Fitted on a small toy motor's shaft, this gear drives the first wheel of a reduction that must turn once for every 3.6 turns of the motor. The shaft is 2 mm across, knurled, and ends 9.5 mm from the motor's front face, where a boss stands 1.6 mm high. The wheel has 36 teeth of module 0.5 at 20 degrees with a profile shift of −0.3. It lies 11.4 mm from the shaft and between 5 and 8 mm from the motor's face. The motor turns at up to 12,000 rpm and gives 2.3 mN m when jammed. The gears run in light grease inside a closed case, and 50,000 sets are built a year.

A ratio of 3.6 against 36 teeth gives 10 teeth. So few would be deeply undercut at standard proportions, so the profile is shifted by +0.3, which thickens the roots and matches the wheel's −0.3. The teeth are thinned by 0.075 mm for backlash.

The load is small: 2.3 mN m at a 2.5 mm pitch radius is 0.9 N, about 2 MPa in the 3 mm that mesh. Moulded acetal carries that, runs quietly and needs little grease.

The pinion is 5 mm long. Set 4 mm from the motor's face, it overlaps the wheel by 1 mm on each side, which covers the wheel's end play, and clears the boss.

The bore is 1.95 mm, a 0.05 mm press on the knurled shaft, with a flared mouth to start it straight. Nearly 1 mm of material remains between the bore and the tooth roots, so the press doesn't rely on the teeth.

CAD program (CadQuery, mm):

```python
"""Motor pinion, along Z away from the motor. Its flared end, at z = 0, sits 4 mm from the motor's front face."""

from math import acos, cos, pi, radians, sin, tan
import cadquery as cq

LEAD_IN = 0.3
MODULE = 0.5
PINION_Z = 10
BACKLASH = 0.15
SHIFT, PINION_ADDENDUM, WHEEL_ADDENDUM, DEDENDUM = 0.3, 0.9, 1.05, 1.4
PINION_W = 5.5
PINION_BORE = 1.95


def turned(profile):
    """A solid of revolution about Z, from (r, z) corners."""
    return cq.Workplane("XZ").polyline(profile).close().revolve(360, (0, 0, 0), (0, 1, 0))


def gear_outline(teeth, shift, phase, module=MODULE, backlash=BACKLASH):
    """Involute teeth at 20 degrees; pinions have the positive shift; phase 0 puts a tooth on +x, 0.5 a gap."""
    pitch_r, alpha, addendum = module * teeth / 2, radians(20), PINION_ADDENDUM if shift > 0 else WHEEL_ADDENDUM
    base, tip, root = pitch_r * cos(alpha), pitch_r + module * (addendum + shift), pitch_r - module * (DEDENDUM - shift)
    half = (module * (pi / 2 + 2 * shift * tan(alpha)) - backlash / 2) / (2 * pitch_r) + tan(alpha) - alpha
    radii = [base + (tip - base) * k / 4 for k in range(5)]
    flank = [(r, half - tan(acos(base / r)) + acos(base / r)) for r in radii]
    start = 2 * pi * phase / teeth - half
    outline = cq.Workplane("XY").moveTo(base * cos(start), base * sin(start))
    for k in range(teeth):
        middle, step = 2 * pi * (k + phase) / teeth, 2 * pi / teeth
        spot = lambda r, a: (r * cos(middle + a), r * sin(middle + a))
        outline = (
            outline.spline([spot(r, -a) for r, a in flank[1:]], includeCurrent=True)
            .lineTo(*spot(tip, flank[-1][1]))
            .spline([spot(r, a) for r, a in reversed(flank[:-1])], includeCurrent=True)
            .lineTo(*spot(root, half))
            .lineTo(*spot(root, step - half))
        )
        if k < teeth - 1:
            outline = outline.lineTo(*spot(base, step - half))
    return outline.close()


pinion = gear_outline(PINION_Z, SHIFT, 0).extrude(PINION_W - 0.5)
pinion = pinion.cut(
    turned([(0, 0), (1.25, 0), (PINION_BORE / 2, LEAD_IN), (PINION_BORE / 2, PINION_W), (0, PINION_W)])
)

result = pinion
```
